This piece is the middle stage of a small greased gearbox and must reduce by 3.5 on its way in and 3.5 on its way out. It runs on a 2 mm hardened pin between two bosses 8.3 mm apart. From the front boss, a 12-tooth pinion at 0.15 to 3.95 mm drives it, with its axis 13.5 mm below. A 42-tooth wheel at 3.85 to 7.85 mm is driven by it, with its axis 13.5 mm above. All teeth are module 0.5 at 20 degrees; pinions are shifted out by 0.3 and wheels in by 0.3. Peak torque is 0.11 N m, in either direction. Plan for 200,000 pieces a year.

The ratios and centres call for a 42-tooth wheel with a 12-tooth pinion beside it. At 0.11 N m the pinion's teeth carry 37 N, or 37 / (4 x 0.5 x 0.3) = 62 MPa at the root. That is too much for plain nylon, so the gear is steel.

Metal injection moulding forms both sets of teeth in one piece, and case-hardening protects them from wear. The wheel's front face is flat, so the part can stand on it while it sinters.

The wheel is 3.3 mm thick, which keeps it 0.4 mm clear of the next wheel, and the pinion is 4.7 mm long. A ring 1.6 mm deep on the pinion's side thins the web to 1.7 mm, closer to the rim's thickness. The bore is 2.1 mm, and the ends have 0.15 mm of play each.

The part in FreeCAD (millimetres):

```python
"""Second gear. z runs along the pin from the front boss to the rear one; the front boss's face is at z = -1.75."""

import math
import FreeCAD as App
import Part
from FreeCAD import Vector

MODULE, SHIFT, THINNING = 0.5, 0.3, 0.05  # pinions are shifted out and wheels in
WHEEL_TEETH, PINION_TEETH = 42, 12
SECOND_Y = (-1.6, 1.7, 6.4)
GEAR_PLAY = 0.1
PIN_D = 2
LEAD = 0.3

Z = Vector(0, 0, 1)


def cos(a):
    return math.cos(math.radians(a))


def tan(a):
    return math.tan(math.radians(a))


def flank_points(teeth, shift):
    """An involute flank of 20 degrees as (radius, half angle), from root to tip."""
    def involute(a):
        return math.tan(a) - a
    pitch = MODULE * teeth / 2
    base, root, tip = pitch * cos(20), pitch - MODULE * (1.25 - shift), pitch + MODULE * (1 + shift)
    half = (math.pi / 2 + 2 * shift * tan(20) - THINNING / MODULE) / teeth + involute(math.radians(20))
    radii = [base + (tip - base) * t for t in (0, 0.15, 0.4, 0.7, 1)]
    return [(root, half)] + [(r, half - involute(math.acos(min(base / r, 1)))) for r in radii]


def line(a, b):
    return Part.LineSegment(a, b).toShape()


def spline(points):
    curve = Part.BSplineCurve()
    curve.interpolate(points)
    return curve.toShape()


def toothed(side, teeth):
    """A closed outline from one flank, with a tooth on +x."""
    def flank(n, way):
        turn = 2 * math.pi * n / teeth
        return [Vector(r * math.cos(turn + way * a), r * math.sin(turn + way * a), 0) for r, a in side]
    edges = []
    for k in range(teeth):
        up, down, after = flank(k, -1), flank(k, 1)[::-1], flank(k + 1, -1)
        edges += [
            line(up[0], up[1]),
            spline(up[1:]),
            line(up[-1], down[0]),
            spline(down[:-1]),
            line(down[-2], down[-1]),
            line(down[-1], after[0]),
        ]
    return Part.Wire(edges)


def gear_face(teeth):
    """Pinions have a tooth on +x, and the large wheels a gap."""
    if teeth == WHEEL_TEETH:
        face = Part.Face(toothed(flank_points(teeth, -SHIFT), teeth))
        face.rotate(Vector(0, 0, 0), Z, 180 / teeth)
        return face
    return Part.Face(toothed(flank_points(teeth, SHIFT), teeth))


def spur(teeth, z):
    return gear_face(teeth).translated(Z * z[0]).extrude(Z * (z[1] - z[0]))


front, step, rear = SECOND_Y
gear = spur(WHEEL_TEETH, (front, step)).fuse(spur(PINION_TEETH, (step, rear)))

# web
floor = Vector(0, 0, step - 1.6)
web = Part.makeCone(8.2, 8.4, 1.6, floor).cut(Part.makeCone(4.4, 4.2, 1.6, floor))
gear = gear.cut(web)

# A hole with a lead-in chamfer
radius = (PIN_D + GEAR_PLAY) / 2
gear = gear.cut(Part.makeCylinder(radius, rear - front, Vector(0, 0, front)))
gear = gear.cut(Part.makeCone(radius, radius + LEAD, LEAD, Vector(0, 0, rear - LEAD)))

result = gear.removeSplitter()
Part.show(result)
```
